Design the sheet that closes the back of a robot's pedestal.
- It leans outward by 15° towards the floor. Datum: the middle of its top edge; distances run down the slope.
- Left and right it meets steel corner pieces. The joints run from ±216 at the top to ±330 at the bottom.
- The floor plate begins 442 below the top edge.
- A cable box sits on its outer face, over x ±258 and from 220 to 436 down. Two 20 mm cables and a hand must pass from the box into the pedestal.
- No load but knocks from trolleys and feet.
- It never has to come off; other panels do.
- Broken outer edges, for people's hands.
- 150 a year, indoor use.

A panel that stays on for good can be welded to the corner pieces, where it also stiffens the frame. That asks for weldable sheet: 2 mm S235, laser-cut flat with no bends.

The outline is a trapezium, 432 wide at the top and 660 at the bottom. It is 441.3 long, which leaves 0.7 above the floor plate at the outer face before its edge is chamfered, and 1.0 after. The bottom edge is cut square and leans with the sheet, so its inner side lies 2 × sin 15° = 0.5 lower and clears the plate by 0.2.

The cable window is 240 × 110, centred 330 down, so the box hides it completely. Its corners have a 20 mm radius, kind to cables and hands.

Four Ø6.6 holes at x ±220, 250 and 410 down, hold the sheet on the mill while its edges are chamfered. They also lie behind the box, so they need no plugs. Coating follows with the whole welded pedestal.

The laser leaves sharp edges, which would cut people's hands outside and scrape the hand and the cables in the window. So the outline of the outer face and both rims of the window have a 0.3 mm chamfer. For the window's inner rim, the sheet is turned over on the same four holes.

CAD program (FreeCAD, mm):

```python
"""Rear panel, drawn flat from the middle of its top edge: y runs up the slope, so distances down are negative; z runs outward from the inner face."""

import math
import FreeCAD as App
import Part
from FreeCAD import Vector

EDGE_BREAK = 0.3  # cut edges that a hand meets are chamfered so far
FIXTURE_HOLE = 6.6  # for the screws that hold a casting or a plate on the mill


def sin(angle):
    return math.sin(math.radians(angle))


def corners(x, y, about=(0, 0)):
    return tuple((about[0] + i * x, about[1] + j * y) for i, j in ((1, 1), (-1, 1), (-1, -1), (1, -1)))


DECK_HALF = 261
DECK_CUT = 45
SLOPE = 15
PANEL_T = 2

PANEL_L = 441.3
PANEL_PLAN = [(side * (DECK_HALF - DECK_CUT + down * sin(SLOPE)), -down) for side, down in ((1, 0), (-1, 0), (-1, PANEL_L), (1, PANEL_L))]

REAR_WINDOW, REAR_MIDDLE = (240, 110), (0, -330)  # the cable box covers it, and the four fixture holes beside it

points = [Vector(x, y, 0) for x, y in PANEL_PLAN]
panel = Part.Face(Part.makePolygon(points + points[:1])).extrude(Vector(0, 0, PANEL_T))

window = Part.makeBox(*REAR_WINDOW, PANEL_T, Vector(REAR_MIDDLE[0] - REAR_WINDOW[0] / 2, REAR_MIDDLE[1] - REAR_WINDOW[1] / 2, 0))
window = window.makeFillet(20, [e for e in window.Edges if e.BoundBox.ZLength > PANEL_T / 2])
panel = panel.cut(window)


def on_window(edge):
    middle = edge.CenterOfMass
    return abs(middle.x - REAR_MIDDLE[0]) < REAR_WINDOW[0] / 2 + 1 and abs(middle.y - REAR_MIDDLE[1]) < REAR_WINDOW[1] / 2 + 1


outside = [e for e in panel.Edges if e.BoundBox.ZMin > PANEL_T - 0.01]
inside = [e for e in panel.Edges if e.BoundBox.ZMax < 0.01 and on_window(e)]
panel = panel.makeChamfer(EDGE_BREAK, outside + inside)  # the outline outside, and both rims of the window

for x, y in corners(220, 80, REAR_MIDDLE):
    panel = panel.cut(Part.makeCylinder(FIXTURE_HOLE / 2, PANEL_T + 2, Vector(x, y, -1)))

result = panel
Part.show(result)
```
